This link joins the shoulder motor of a desktop force-feedback arm to its elbow.

Datum: shoulder axis x; z toward the elbow, y to the rear, in mm.
- Elbow axis: parallel, at z = 153.
- Another link moves beyond x = 0; stay at x ≤ −0.5.
- Motor: rotating can 47 across, end face at x = −5.5, fixed cheek at x = −37.5. The end face has four M3 holes on a 20 circle, along y and z, and, on a 30 circle 45° from them, a 3.02 mm hole and opposite it a slot as wide, for two 3 mm dowels pressed into this link. Flanged screw heads: 6.9 across, 1.65 high. The can needs air and reaches 60 °C, or 72 °C after a fault.
- Elbow bush: shank 9.95, flange 16 against x = −0.5. An M5 locknut, 8 across flats, bears on its end at x = −9 and reaches x = −14.
- At z = 33 a rod end passes 8.3 behind the centreline.
- Loads: 0.94 N m at the shoulder; at the elbow 55 N along the link, or 5 N sideways with 0.74 N m.
- 150 a year.

Link and motor cup are one piece, so the 0.94 N m crosses no extra joint. At 72 °C the can rules out PLA and crowds PETG; ASA it is, printed with the inner face down and the drum upright, so layers run along the arm.

The drum is 53.4 mm outside and 47.4 mm inside. Its 5 mm web leaves 3 mm under the sunk screw heads. Eight slanted slots let air reach the can. Dowel holes are reamed to 2.97 mm for a press fit.

The passing rod end limits the back to 7.7 mm from the centreline, so the front takes 9.7 mm. Thickness falls from 20.5 mm to 14.5 mm at the elbow. Near the elbow, the 0.74 N m bends a section of about 11 × 14.5 mm to 2 MPa.

A 16.6 mm boss backs the bush's flange. The reamed 10 mm seat stops 0.5 mm short of the nut, which therefore bears on metal. A hexagonal pocket keeps the nut from turning.

CAD program (build123d, mm):

```python
"""Upper arm."""

import math
from functools import cache
from build123d import *

ARM_LENGTH = 153  # from the shoulder's axis to the elbow's
LINK_GAP = 0.5  # from the middle plane to the links on either side
MOTOR_D = 47
ROTOR_CIRCLE = 20  # four M3
DOWEL_D = 3
ROTOR_DOWEL_CIRCLE = 30
ROTOR_DOWEL_TURN = 45
DRUM_D, DRUM_BORE, DRUM_LENGTH, DRUM_WEB, DRUM_ROUND = 53.4, MOTOR_D + 0.4, 28, 5, 2.2
VENT_LENGTH, VENT_WIDTH, VENT_SLANT, VENT_AT = 18, 4.5, 33, 17
VENT_FIRST, VENT_PITCH, VENTS = 43, 36, 8  # degrees from the link
ROTOR_SCREW_SINK, FLANGE_HEAD_D = 2, 6.9  # ISO 7380-2 M3
ARM_ROOT_THICK, ARM_TIP_THICK, ARM_TAPER = 20.5, 14.5, (48, 130)
ARM_BACK, ARM_FRONT, ARM_NECK, ARM_BOSS_R = 7.7, 9.7, 5.4, 8.3
ARM_EDGE, ARM_BLEND, ARM_FLARE = 1.5, 3, 24
ELBOW_SHOULDER = 30
ELBOW_HEAD_AT = 22.5
ELBOW_SEAT_D = 10
BUSH_FLOOR = 1.5
ELBOW_NUT_AT = ELBOW_SHOULDER - ELBOW_HEAD_AT + BUSH_FLOOR
SEAT_SHORT = 0.5  # a bush's seat ends this far before the nut
M3_CLEAR = 3.4
PUSH_FIT, PRESS_FIT = 0.2, 0.03  # on the diameter: play in printed seats (twice that round the screw heads), interference in reamed ones
LEAD_IN = 0.4
UP = (Align.CENTER, Align.CENTER, Align.MIN)
DOWN = (Align.CENTER, Align.CENTER, Align.MAX)


def sin(degrees):
    return math.sin(math.radians(degrees))


def cos(degrees):
    return math.cos(math.radians(degrees))


def ring_of(diameter, count, start=0):
    """Evenly spaced points on a bolt circle."""
    return [(diameter / 2 * cos(start + 360 * k / count), diameter / 2 * sin(start + 360 * k / count)) for k in range(count)]


def facing(origin, z_dir, x_dir=None):
    return Plane(origin, x_dir=x_dir, z_dir=z_dir).location


def hexagon(across_flats, rotation=0):
    with BuildSketch(mode=Mode.PRIVATE) as sketch:
        RegularPolygon(across_flats / 2, 6, major_radius=False, rotation=rotation)
    return sketch.sketch


def bore(diameter, depth, lead_in=LEAD_IN):
    """A cutter: a hole from z = 0 downward, with a chamfered mouth."""
    r = diameter / 2
    with BuildPart(mode=Mode.PRIVATE) as cutter:
        with BuildSketch(Plane.XZ):
            Polygon((0, 0), (0, -depth), (r, -depth), (r, -lead_in), (r + lead_in, 0), align=None)
        revolve(axis=Axis.Z)
    return cutter.part


ROTOR_HOLES = ring_of(ROTOR_CIRCLE, 4)
ROTOR_DOWELS = ring_of(ROTOR_DOWEL_CIRCLE, 2, ROTOR_DOWEL_TURN)
DOWEL_BORE = DOWEL_D - PRESS_FIT


@cache
def drum():
    """The blank of the cup that fits over a rotor; z = 0 is the outside of its web."""
    with BuildPart(mode=Mode.PRIVATE) as cup:
        Cylinder(DRUM_D / 2, DRUM_LENGTH, align=UP)
        fillet(cup.faces().sort_by(Axis.Z)[-1].edges(), DRUM_ROUND)
    return cup.part


def drum_web(side):
    """The outside of a drum's web; z points at its motor. side: -1 left, 1 right."""
    return facing((side * LINK_GAP, 0, 0), (side, 0, 0), (0, 1, 0))


def drum_dowels(side):
    """Where a drum's two dowels enter its web."""
    return [drum_web(side) * Pos(x, -y, DRUM_WEB) for x, y in ROTOR_DOWELS]


def drum_cuts(side):
    """What is cut from an arm's drum: the rotor's room, its four screws and two dowels, and the slanted vents."""
    with BuildPart(mode=Mode.PRIVATE) as cuts:
        with Locations(drum_web(side)):
            with Locations((0, 0, DRUM_LENGTH)):
                add(bore(DRUM_BORE, DRUM_LENGTH - DRUM_WEB, 0.3))
            with Locations(*ROTOR_HOLES):
                Cylinder(M3_CLEAR / 2, DRUM_WEB + 1, align=UP)
                Cylinder(FLANGE_HEAD_D / 2 + PUSH_FIT, ROTOR_SCREW_SINK, align=UP)
        with Locations(*drum_dowels(side)):
            add(bore(DOWEL_BORE, DRUM_WEB))
        for k in range(VENTS):
            with BuildSketch(Plane(Rot(VENT_FIRST + k * VENT_PITCH, 0, 0) * Pos(side * (LINK_GAP + VENT_AT), 0, DRUM_D / 2 + 1))):
                RectangleRounded(VENT_LENGTH, VENT_WIDTH, 1.6, rotation=-side * VENT_SLANT)
            extrude(amount=-6)
    return cuts.part


def pivot_seat(side, diameter, nut_at):
    """A cutter along x: the reamed seat of a pivot's bush, which ends in the drill's point, and the pocket of its locknut."""
    r, depth = diameter / 2, nut_at - LINK_GAP - SEAT_SHORT
    inner = Plane((side * LINK_GAP, 0, 0), x_dir=(0, 0, 1), z_dir=(-side, 0, 0))
    with BuildPart(mode=Mode.PRIVATE) as cutter:
        with Locations(inner):
            add(bore(diameter, depth, 0.3))
        with Locations(inner.offset(-depth)):
            Cone(0, r, r * cos(59) / sin(59), align=DOWN)
        with BuildSketch(inner.offset(-depth)):
            add(hexagon(8 + PUSH_FIT))
        extrude(amount=-nut_at)
    return cutter.part


root, tip, r = -LINK_GAP - ARM_ROOT_THICK, -LINK_GAP - ARM_TIP_THICK, DRUM_D / 2
with BuildPart() as arm:
    with BuildSketch(Plane.YZ.offset(-LINK_GAP)) as side:
        Circle(r - 1)
        Polygon((ARM_BACK, 20), (ARM_BACK, ARM_TAPER[0]), (ARM_NECK - 0.3, ARM_LENGTH), (0.3 - ARM_NECK, ARM_LENGTH), (-ARM_FRONT, 20), align=None)
        with Locations((0, ARM_LENGTH)):
            Circle(ARM_BOSS_R)
        fillet(side.vertices().sort_by_distance((-ARM_FRONT, r - 3))[0], ARM_FLARE)
        fillet(side.vertices().filter_by_position(Axis.Y, ARM_TAPER[0] - 1, ARM_TAPER[0] + 1), 300)
        fillet(side.vertices().filter_by_position(Axis.Y, ARM_LENGTH - ARM_BOSS_R, ARM_LENGTH - 1), 12)
    extrude(amount=-ARM_ROOT_THICK)
    # the outer face tapers to the elbow
    with BuildSketch(Plane.XZ) as taper:
        Polygon((root - 5, 0), (root, 0), (root, ARM_TAPER[0]), (tip, ARM_TAPER[1]), (tip, ARM_LENGTH + 10), (root - 5, ARM_LENGTH + 10), align=None)
        fillet(taper.vertices().filter_by_position(Axis.Y, *ARM_TAPER), 100)
    extrude(amount=r, both=True, mode=Mode.SUBTRACT)
    fillet([e for e in arm.edges() if e.bounding_box().max.X < tip + 0.1 and e.bounding_box().size.Z > 0.1], ARM_EDGE)
    # and blends into the drum
    add(drum_web(-1) * drum())
    fillet([e for e in arm.edges() if abs(math.hypot(*tuple(e @ 0.5)[1:]) - r) < 0.01 and (e @ 0.5).Z > r / 2 and root - 0.1 < (e @ 0.5).X < -LINK_GAP - 0.1], ARM_BLEND)
    add(drum_cuts(-1), mode=Mode.SUBTRACT)
    with Locations((0, 0, ARM_LENGTH)):
        add(pivot_seat(-1, ELBOW_SEAT_D, ELBOW_NUT_AT), mode=Mode.SUBTRACT)

result = arm.part
```
